- Closes the underside of a scissor lift's base and ties its ends together.
- Datum: centre of the base; y points to the rear.
- Frame above: 1500 x 2355 mm outside, all members 50 mm wide.
- Load: two rams push the front bar forward at x = ±130, and two arm pins push the rear bar back at x = ±560; 149 kN in all.
- The end bars are solid, 50 mm thick and 100 mm high.
- M20 levelling studs rise through at x = ±675, y = -802.5 and +1007.5, out of two tapped foot bars, 140 mm wide and 20 mm thick, welded across underneath.
- A service prop's two lugs are welded on top at x = -300, y = 984.5 and 1050.5, over the rear foot bar.
- Two 14 mm hydraulic hoses come up at x = ±12, y = -1017.5, and swing as the rams tilt.
- 60 a year.

The rams push near the middle of the front bar, while the frame's sides hold only its ends. Alone, the bar would bend with 74.5 x 570 x 830 / 1400 = 25 kN m, about 600 MPa even with rigid ends. A sheet welded under the whole frame takes the pull along the bar's length instead.

It is S235, 3 mm thick and 1480 x 2325 mm, laser-cut flat. The pull enters at x = ±130 and has only 145 mm, from the sheet's front edge to the middle of the hose hole, in which to spread. At 30° to each side it is then 260 + 2 x 145 x tan 30° = 427 mm wide. Even carrying all 149 kN by itself, that strip less the 70 mm hole averages 149,000 / (357 x 3) = 139 MPa, against a yield point of 235 MPa.

The edges stop 10 mm inside the frame at the sides and 15 mm at the ends, leaving a ledge for the weld.

Four 30 mm holes clear the studs. One 70 mm hole passes both hoses with room to swing.

The part in OpenSCAD (millimetres):

```openscad
// Lift floor.

$fn = 96;

LIFT_HALF = 750;
LIFT_BASE_Y = [6245, 8600];
LIFT_FLOOR_T = 3;
LIFT_FOOT_X = 675;
LIFT_FOOT_YS = [6620, 8430];
HOSE_Y = 6405;

width = 2 * LIFT_HALF - 20;
depth = LIFT_BASE_Y[1] - LIFT_BASE_Y[0] - 30;
middle_y = (LIFT_BASE_Y[0] + LIFT_BASE_Y[1]) / 2;
corner_r = 5;
hose_d = 70;
foot_d = 30;

module outline() {
    offset(r = corner_r)
        square([width - 2 * corner_r, depth - 2 * corner_r], center = true);
}

translate([0, 0, -LIFT_FLOOR_T])
    linear_extrude(height = LIFT_FLOOR_T)
        difference() {
            outline();

            translate([0, HOSE_Y - middle_y])
                circle(d = hose_d);

            for (x = [-LIFT_FOOT_X, LIFT_FOOT_X], y = LIFT_FOOT_YS)
                translate([x, y - middle_y])
                    circle(d = foot_d);
        }
```
